A drone's propeller blades fold by hand about a pivot between a hub and a top plate, both aluminium. The part wanted is the pivot each blade turns on.

Depths are from the plate's upper face:

- plate: 0 to 2.5 mm, hole 10.05 mm;
- room for the blade's root and its washers: 2.5 to 12 mm;
- hub: a 10.05 mm seat from 12 mm to a floor at 13.5 mm, with a 5.3 mm hole on through it.

An M5 button-head bolt from above and a nut in the hub draw everything together. That must not clamp the blade. The blade's nylon eye is 6.3 mm thick with a 10.2 mm bore, and pulls outward with 3 kN at full speed. The pivot works wet, among farm chemicals. 36,000 a year.

The bolt must be tight and the blade free, so the pivot is a hollow spacer that takes the bolt's pull itself. Its foot stands on the hub's floor and its flange lies on the plate, 13.5 mm apart, and the blade's room between them stays as it is.

The 10 mm outside spreads the 3 kN over the eye: 3,000 / (10 × 6.3) = 48 MPa. On the bare bolt it would be 95 MPa, too much for nylon. Both ends are held, so the steel sees 26 MPa in shear and about 70 MPa in bending. The bore is 5.1 mm, close round the bolt. A sharp upper mouth would be up to 0.6 mm too narrow for the fillet under the bolt's head, which may be 5.7 mm across, so the head would ride on the edge and not lie flat. A 0.4 mm chamfer therefore opens that mouth to 5.9 mm.

The flange, 14 mm across and 1.5 mm thick, carries the bolt's head and keeps it off the soft plate. A 0.2 mm chamfer leads the foot into its seat.

It is turned, drilled and parted off from bar in one go. 303 stainless cuts freely and resists rust in the wet.

The model, in CadQuery:

```python
"""Pivot bush. z = 0 is the flange's underside."""

import cadquery as cq

HUB_SEAT = 48.5
WASHER_T = 1
ROOT_T = 6.3
HUB_PLATE_T = 2.5
PIVOT_D = 10
PIVOT_BORE = 5.1
BORE_CHAMFER = 0.4  # at the upper mouth, clear of the fillet under the bolt's head
BUSH_FLANGE = (14, 1.5)
BUSH_FOOT = HUB_SEAT - 1.5
WAVE_GAP = 1.2
HUB_TOP = HUB_SEAT + WAVE_GAP + ROOT_T + 2 * WASHER_T

(flange, thick), foot = BUSH_FLANGE, BUSH_FOOT - HUB_TOP - HUB_PLATE_T

barrel = (
    cq.Workplane("XY", origin=(0, 0, foot))
    .circle(PIVOT_D / 2)
    .extrude(-foot)
    .faces("<Z")
    .edges()
    .chamfer(0.2)
)

bush = (
    cq.Workplane("XY")
    .circle(flange / 2)
    .extrude(thick)
    .union(barrel)
    .faces(">Z")
    .workplane(origin=(0, 0, thick))
    .hole(PIVOT_BORE)
    .faces(">Z")
    .edges(cq.selectors.RadiusNthSelector(0))
    .chamfer(BORE_CHAMFER)
)

result = bush
```
